The upper link of a small robot's leg joins a servo's output disc to the knee, 47.5 mm away. The disc is 20.2 mm across. It has an 8.45 mm pilot 0.8 mm high, four M2 threads on a 13.6 mm circle at 45 degrees to the line to the knee, and a 2.5 mm dowel on that line, 6.8 mm from the axis. At the knee a bronze bush, 6.03 mm across, is pressed in from the inner side. A snap cap's two barbs must pass the rim to catch behind the disc, at 130 degrees to the knee line and opposite. The servo stalls at 0.44 N m. A knock of 20 N sideways can come at the tyre's foot, up to 97 mm from the servo's axis along the link and 57 mm to one side of it. Left and right legs need 6,000 a year together.

The knock decides, not the servo: 0.44 N m puts only 9 N across the link at the knee. I cut it from 2.5 mm plate by laser, then drill and ream the fitted holes. Three slanted slots lighten it. Beside the first, 25 mm from the axis, 5.5 mm of width is left, and 20 N x 72 mm over 5.5 x 2.5² / 6 mm³ gives about 250 MPa in bending. With the twist of 20 N x 57 mm on top, 6061-T6 would yield, so the plate is 7075-T6.

The 8.5 mm hole centres it on the disc, and the dowel's hole has 0.03 mm of play, so the screws in their 2.4 mm holes only clamp. A flat plate can serve both legs if the bush can enter from either face, so the 6.0 mm bore is countersunk to 6.4 mm on both. Two notches 0.7 mm deep in the hub's rim let the barbs through.

The part in CadQuery (millimetres):

```python
"""Thigh."""

from math import acos, cos, degrees, hypot, radians, sin, sqrt
import cadquery as cq

PLATE = 2.5  # side plates, bulkhead, thighs and rear links
THIGH = 47.5
THIGH_ANGLE = -40
M2_CLEAR = 2.4
SLOT_R = 0.8
DISC_PILOT = 8.5
DISC_CIRCLE = 13.6
DOWEL = (2.5, 6.0)
DOWEL_AT = (DISC_CIRCLE / 2, 0)
DOWEL_PLAY = 0.03
HUB_R, KNEE_R = 10.1, 5.1
THIGH_BELLY = [(9, -2.4), (44.5, -3.4)]
THIGH_SLOTS = [(19.9, 5.1), (26.2, 4.4), (32.5, 3.7)]  # start, upper edge
THIGH_SLOT_LONG, THIGH_SLOT_LOW = 4.2, -0.7
THIGH_NOTCH = (2.0, 0.7)  # radius and depth: lets the cap's barbs pass
PIVOT_SEAT = 6.0
SEAT_MOUTH = 6.4


def polar(radius, angle, centre=(0, 0)):
    return centre[0] + radius * cos(radians(angle)), centre[1] + radius * sin(radians(angle))


def belly_meets(x, radius, way):
    """Where the belly line crosses the circle about (x, 0), on its near (-1) or far (1) side."""
    (x0, y0), (x1, y1) = THIGH_BELLY
    long = hypot(x1 - x0, y1 - y0)
    ux, uy = (x1 - x0) / long, (y1 - y0) / long
    foot = (x - x0) * ux - y0 * uy
    off = (x - x0) * uy + y0 * ux
    run = foot + way * sqrt(radius**2 - off**2)
    return x0 + run * ux, y0 + run * uy


slant = degrees(acos((HUB_R - KNEE_R) / THIGH))
thigh = (
    cq.Workplane("XY")
    .moveTo(*polar(HUB_R, slant))
    .threePointArc((-HUB_R, 0), belly_meets(0, HUB_R, 1))
    .lineTo(*belly_meets(THIGH, KNEE_R, -1))
    .threePointArc((THIGH + KNEE_R, 0), polar(KNEE_R, slant, (THIGH, 0)))
    .close()
    .extrude(PLATE)
    .edges("|Z")
    .edges(cq.selectors.BoxSelector((5, -HUB_R, -1), (THIGH - 2, -2, PLATE + 1)))
    .fillet(1.5)
)

for start, upper in THIGH_SLOTS:
    reach = upper - THIGH_SLOT_LOW
    slot = (
        cq.Workplane("XY")
        .polyline([
            (start - 0.6, THIGH_SLOT_LOW),
            (start + THIGH_SLOT_LONG, THIGH_SLOT_LOW),
            (start + THIGH_SLOT_LONG + reach, upper),
            (start + reach - 0.6, upper),
        ])
        .close()
        .extrude(PLATE)
        .edges("|Z")
        .fillet(SLOT_R)
    )
    thigh = thigh.cut(slot)

thigh = (
    thigh.faces(">Z").workplane(origin=(0, 0, PLATE))
    .hole(DISC_PILOT)
    .faces(">Z").workplane(origin=(0, 0, PLATE))
    .polarArray(HUB_R + THIGH_NOTCH[0] - THIGH_NOTCH[1], 90 - THIGH_ANGLE, 360, 2)
    .circle(THIGH_NOTCH[0])
    .cutThruAll()
    .faces(">Z").workplane(origin=(0, 0, PLATE))
    .polarArray(DISC_CIRCLE / 2, 45, 360, 4)
    .hole(M2_CLEAR)
    .faces(">Z").workplane(origin=(0, 0, PLATE))
    .pushPoints([DOWEL_AT])
    .hole(DOWEL[0] + DOWEL_PLAY)
)

# A plate serves both sides, so its bush goes in from either face.
for face, z in ((">Z", PLATE), ("<Z", 0)):
    thigh = thigh.faces(face).workplane(origin=(THIGH, 0, z)).cskHole(PIVOT_SEAT, SEAT_MOUTH, 90)

result = thigh
```
